Four steel strings, 0.3 to 0.8 mm thick, pass over this small block at the head end of an electric violin's fingerboard, and its front edge ends their sounding length. It is glued to a flat seat 24 mm wide and 6 mm long, against a fingerboard whose edges are 4.5 mm high and whose crown has 42 mm radius. The outer strings lie 16.3 mm apart, all evenly spaced and 0.3 to 0.7 mm above the board; each pulls up to 68 N and leaves toward its peg at 20 to 41° downward. The workshop needs 300 a year.

The nut must place four strings and let them slide while they are tuned. I make it of rosewood, dense enough for the steepest string's 68 × sin 41° ≈ 45 N, and rout it on a planed blank.

It fills its seat, 24 × 6 mm. The top repeats the fingerboard's 42 mm crown, 1 mm higher. Grooves 0.5 mm deep then leave every string about 0.6 mm above the board, at a pitch of 5.43 mm.

The grooves are 90° vees, so one shape centres all four string thicknesses. They fall 10° toward the pegs, which makes the string leave the wood exactly at the front edge; a level groove would let it buzz and blur the sounding length. The rear top edge is rounded to 3 mm, but the grooves run beneath most of that round. Straight ones would come out at a sharp edge, about 0.4 mm before the rear face, and the steepest string would turn about 30° on it. So the grooves curve down at a 3 mm radius over their last 2 mm and leave the wood at about 55°, steeper than the strings' 41°. Each string bends on the curve and slides over it while it is tuned. The curve still takes the steepest string's whole turn, and that is the spot that will wear first. I finish it with the corner of a square needle file, because a routed vee flattens out on so steep a fall.

The part in CadQuery (millimetres):

```python
"""Nut."""

from math import radians, sqrt, tan
import cadquery as cq

NUT_W = 24
CROWN_R = 42
BOARD_EDGE = 4.5
NUT_L, NUT_RISE, GROOVE, NUT_SPAN = 6, 1, 0.5, 16.3
GROOVE_FALL = 10  # toward the pegs, so that a string sounds from the nut's front edge
CURVE_R, CURVE_L = 3, 2  # the grooves' rear ends curve down, so that no string turns on a sharp edge
STEPS = (-1.5, -0.5, 0.5, 1.5)  # the four strings, in string spacings from the middle


def drop(radius, x):
    """How far a circle has fallen at x from its crown."""
    return radius - sqrt(radius**2 - x**2)


def crown(width, edge):
    """Section of fingerboard and nut."""
    return (
        cq.Workplane("XZ")
        .moveTo(-width / 2, edge)
        .lineTo(-width / 2, 0)
        .lineTo(width / 2, 0)
        .lineTo(width / 2, edge)
        .threePointArc((0, edge + drop(CROWN_R, width / 2)), (-width / 2, edge))
        .close()
    )


def nut_groove(k):
    """x and z of a string's groove at the nut's front edge."""
    x = k * NUT_SPAN / 3
    return x, BOARD_EDGE + NUT_RISE + drop(CROWN_R, NUT_W / 2) - drop(CROWN_R, x) - GROOVE


def nut_blank():
    return (
        crown(NUT_W, BOARD_EDGE + NUT_RISE)
        .extrude(-NUT_L)
        .faces(">Y")
        .edges("%CIRCLE")
        .fillet(NUT_L / 2)
    )


def groove_vee(x, z):
    """Section of a groove, square to its floor, where its curve begins."""
    y = NUT_L - CURVE_L
    return (
        cq.Workplane("XZ", origin=(x, y, z - y * tan(radians(GROOVE_FALL))))
        .transformed(rotate=(-GROOVE_FALL, 0, 0))
        .polyline([(0, 0), (2, 2), (-2, 2)])
        .close()
    )


nut = nut_blank()
for x, z in [nut_groove(k) for k in STEPS]:
    nut = nut.cut(groove_vee(x, z).extrude(NUT_L))  # straight, out through the front
    nut = nut.cut(groove_vee(x, z).revolve(90, (0, -CURVE_R), (-1, -CURVE_R)))

result = nut
```
